The rear of a walking robot's foot needs a sole that grips smooth indoor floors and softens heel strike. Dimensions are from the ankle's centre, y back, z up. The floor is at z = -62. The metal foot plate lies between z = -54 and -42; its heel part is 72 mm wide with 8 mm corners and ends at y = 68. Two pockets in its underside lie 3 to 29 mm out on each side, from y = 13 to 63. In front of y = 9 the plate widens to 86 mm, and the shoe must stay behind that. Above, two rod ends move at x = ±43, y = 50 and reach down to z = -26. The whole robot, about 600 N, may stand on one heel. The shoe has to stay on when the foot is dragged, and a worn one must be replaceable. We need 400 a year.

Grip and cushioning both point to rubber, and a moulded NBR piece gives the sole and the edge protection in one. The plate stands on 8 mm of rubber. Round the plate's pockets about 1,300 mm² of metal bears on it, so 600 N is about 0.5 MPa, which is low for rubber.

The shoe is a tray that is pushed up from below and glued. Its pocket has 0.1 mm of play at the sides and rear and is open at the top and front. The walls stand about 10 mm or more thick at the sole and rise to z = -29, past the plate's upper face, so a sideways drag pushes against metal and not just on the glue. That height still passes 3 mm under the rod ends. When the foot is dragged forward, the floor pulls the shoe off backward, and only the glue holds it. With a friction coefficient of about 1, 600 N on the 1,300 mm² is about 0.5 MPa in shear, so the metal must be roughened and degreased, and the glue rated for well over that on NBR.

It starts at y = 15 and ends at y = 79. Two grooves, 3 mm wide and 2 mm deep, cross the sole. Each flank has a shallow sunk panel.

CAD program (CadQuery, mm):

```python
"""Heel shoe."""

import cadquery as cq

ANKLE_HEIGHT = 62
FOOT_PLATE = (-54, -42)
HEEL_SEAT = (36, 68)
HEEL_START = 15


def shoe_details(shoe, mark, treads):
    """A sunk panel in each flank, and grooves across the sole."""
    (y, x), sole = mark, -ANKLE_HEIGHT
    panel = (
        cq.Workplane("XY")
        .box(60 - x, 26, 7)
        .edges("|X")
        .fillet(2)
        .translate(((60 + x) / 2, y, sole + 15.5))
    )
    grooves = (
        cq.Workplane("XY", origin=(0, 0, sole))
        .pushPoints([(0, tread) for tread in treads])
        .rect(120, 3)
        .extrude(2)
    )
    return shoe.cut(panel).cut(panel.mirror("YZ")).cut(grooves)


def heel_form():
    sole = -ANKLE_HEIGHT
    wall = radius = 2

    # side profile, carried 9 below the sole so that the rounding there is cut away
    profile = [
        (HEEL_START - 5 * 9 / 32, sole - 9),
        (79 + 4 * 9 / 26, sole - 9),
        (75, -36),
        (72, -29),
        (HEEL_START + 5 * 33 / 32, -29),
    ]
    core = (
        cq.Workplane("YZ")
        .polyline(profile)
        .close()
        .offset2D(-wall)
        .extrude(60, both=True)
    )

    # each flank facet is three points on one side
    flanks = [
        ((50, 15, sole), (46, 79, sole), (47, 15, -37)),
        ((47, 15, -37), (43, 79, -37), (42, 15, -29)),
    ]
    for facet in flanks:
        a, b, c = (cq.Vector(*point) for point in facet)
        normal = (b - a).cross(c - a).normalized()
        waste = (
            cq.Workplane(cq.Plane(origin=a, normal=normal))
            .workplane(offset=-wall)
            .rect(300, 300)
            .extrude(100)
        )
        core = core.cut(waste).cut(waste.mirror("YZ"))

    # a skin around the core rounds every edge
    form = core.solids().shell(radius).union(core)
    return form.intersect(
        cq.Workplane("XY", origin=(0, 50, sole)).rect(140, 100).extrude(ANKLE_HEIGHT)
    )


seat = (
    cq.Workplane("XY", origin=(0, (HEEL_SEAT[1] + 0.1 - 20) / 2, FOOT_PLATE[0]))
    .rect(2 * (HEEL_SEAT[0] + 0.1), HEEL_SEAT[1] + 0.1 + 20)
    .extrude(-FOOT_PLATE[0])
    .edges("|Z")
    .fillet(8)
)

piece = heel_form().cut(seat)
result = shoe_details(piece, (44, 45.2), (32, 50))
```
